Two sprung wheel arms of an indoor carrier swing on one 16 mm steel shaft, and three identical supports hold that shaft to the welded steel frame. Design the support. From the shaft's axis, the floor plate's top is 48.5 mm below and the bulkhead's face 28 mm behind; the two meet in a welded corner. Along the shaft there is 8.8 mm between the arms' bush flanges, which must turn freely. At one end a small keeper plate stops the shaft from turning, and it needs an M5 thread 24 mm straight below the axis. With the laden vehicle on two diagonal wheels, a support sees up to 2.4 kN, up or down. The yearly need is 1200.

A flat plate standing on the floor and against the bulkhead can be welded along two edges, so it takes load both up and down. I cut it by laser from 8 mm S235. That leaves 0.8 mm of the 8.8 mm gap as end play, and the pressure in the bore is low: 2400 / (16 × 8) = 19 N/mm².

The edge on the bulkhead is about 76 mm long and the one on the floor 38 mm. The corner between them is cut off by 8 × 8 mm to clear the frame's own weld. The front is rounded at 18 mm radius, which leaves at least 10 mm of steel round the bore.

Welding would pull three separate bores out of line, so they are reamed together afterwards. A bore cut at its finished 16 mm would leave the reamer nothing to true, so the laser cuts it at 15 mm: that leaves 0.5 mm all round, to be bored out in line after welding and reamed to 16 mm. Every lug has the M5 hole, although only one on each shaft uses it: one part is simpler to stock than two.

CAD program (CadQuery, mm):

```python
"""Pivot lug."""

import cadquery as cq

WALL_T = 3
FLOOR_T = 4
WHEEL_R = 101.5
AXLE_X = 376
ARM_L = 95
PIVOT_X = AXLE_X - ARM_L
BUSH_BORE = 16  # finished: bored and reamed in line after welding
LASER_BORE = BUSH_BORE - 1
LUG_T = 8
LUG_R = 18
KEEPER_L = 24
FLOOR_Z = 49
FLOOR_TOP = FLOOR_Z + FLOOR_T
BULKHEAD_X = 250

back, foot = BULKHEAD_X + WALL_T - PIVOT_X, FLOOR_TOP - WHEEL_R
result = (
    cq.Workplane("XY")
    .polyline([(back, foot + LUG_T), (back + LUG_T, foot), (LUG_R, foot), (LUG_R, LUG_R), (back, 2 * LUG_R)])
    .close()
    .extrude(LUG_T / 2, both=True)
    .edges(cq.selectors.NearestToPointSelector((LUG_R, LUG_R, 0)))
    .fillet(LUG_R)
    .faces(">Z")
    .workplane(origin=(0, 0, 0))
    .hole(LASER_BORE)
    .faces(">Z")
    .workplane(origin=(0, 0, 0))
    .pushPoints([(0, -KEEPER_L)])
    .hole(5)
)
```
